Mains wiring runs just above the sheet that closes a tube amplifier from below, so it must keep out a 12 mm finger and be earthed, yet let in the cooling air for 55 W. With the case's centre as datum (x right, y back), the walls leave 294 × 284 mm and posts cut 10 mm off each corner. Two oak strips, 15 mm above the shelf, take 2.9 mm screws at x = ±139.5, y = 0 and ±105. The tubes stand at y = −106, and the transformers' air slots lie above y = 47 to 83. A hand under the sheet may lift the whole amplifier, 80 N. Twenty are made a year.

Galvanised steel, 1.5 mm thick, is laser-cut and needs no coat, since nobody sees it.

Steel is chosen for stiffness. With 80 N in mid-span between screws 279 mm apart, the full width of 282 mm would bend by about 2 mm. But the slots lie across this span and break 120 mm of the width; if only the other 162 mm carry, the sheet bends by nearly 4 mm. Aluminium of this thickness would bend three times as far towards the wiring.

The outline stays 1 mm off walls and posts. The screw holes are 4 mm for 2.9 mm screws, which forgives a glued frame that isn't quite true. The sheet's underside is 13.5 mm above the shelf, so air can get in.

There are 22 slots of 60 × 3 mm, about 3,900 mm² together. One row lies at y = −115 to −55, below the tubes, the other at 15 to 75, below the transformers. They are far too narrow for a finger. A 4.5 mm hole at (−100, 100) takes an M4 earth stud.

CAD program (FreeCAD, mm):

```python
"""Bottom cover."""

import FreeCAD as App
import Part
from FreeCAD import Vector

WIDTH = 330
DEPTH = 320
POST = 28
POST_R = 2
WALL = 10
WALL_INSET = 8
TENON_T = 5
RAIL = 20
INNER_X, INNER_Y = WIDTH / 2 - WALL_INSET - WALL, DEPTH / 2 - WALL_INSET - WALL
CHEEK = (WALL - TENON_T) / 2
RAIL_X = INNER_X + CHEEK - RAIL / 2
M4_HOLE = 4.5
BOTTOM_T = 1.5
BOTTOM_GAP = 1
BOTTOM_HOLE = 4
BOTTOM_SCREW_YS = (-105, 0, 105)
BOTTOM_SCREWS = [(s * RAIL_X, y) for s in (-1, 1) for y in BOTTOM_SCREW_YS]
BOTTOM_VENT_L, BOTTOM_VENT_W = 60, 3
BOTTOM_VENTS = [(20 * i, y) for i in range(-5, 6) for y in (-85, 45)]
BOTTOM_EARTH = (-100, 100)


def between_posts(gap):
    """A sheet that lies between the walls, notched round the posts."""
    side = POST + 2 * gap
    post = Part.makeBox(side, side, BOTTOM_T, Vector(-side / 2, -side / 2, 0))
    upright = [e for e in post.Edges if abs(e.tangentAt(e.FirstParameter).z) > 0.5]
    post = post.makeFillet(POST_R + gap, upright)
    posts = [
        post.translated(Vector(sx * (WIDTH - POST) / 2, sy * (DEPTH - POST) / 2, 0))
        for sx in (-1, 1)
        for sy in (-1, 1)
    ]
    x, y = INNER_X - gap, INNER_Y - gap
    return Part.makeBox(2 * x, 2 * y, BOTTOM_T, Vector(-x, -y, 0)).cut(posts)


def hole(x, y, diameter):
    """A round hole through the sheet."""
    return Part.makeCylinder(diameter / 2, BOTTOM_T, Vector(x, y, 0))


def vent(x, y):
    """A round-ended slot through the sheet, long in y."""
    r = BOTTOM_VENT_W / 2
    h = BOTTOM_VENT_L / 2 - r
    a, b = Vector(x + r, y - h, 0), Vector(x + r, y + h, 0)
    c, d = Vector(x - r, y + h, 0), Vector(x - r, y - h, 0)
    outline = Part.Wire([
        Part.LineSegment(a, b).toShape(),
        Part.Arc(b, Vector(x, y + h + r, 0), c).toShape(),
        Part.LineSegment(c, d).toShape(),
        Part.Arc(d, Vector(x, y - h - r, 0), a).toShape(),
    ])
    return Part.Face(outline).extrude(Vector(0, 0, BOTTOM_T))


openings = [hole(x, y, BOTTOM_HOLE) for x, y in BOTTOM_SCREWS]
openings.append(hole(*BOTTOM_EARTH, M4_HOLE))
openings += [vent(x, y) for x, y in BOTTOM_VENTS]

cover = between_posts(BOTTOM_GAP).cut(openings)

result = cover
Part.show(result)
```
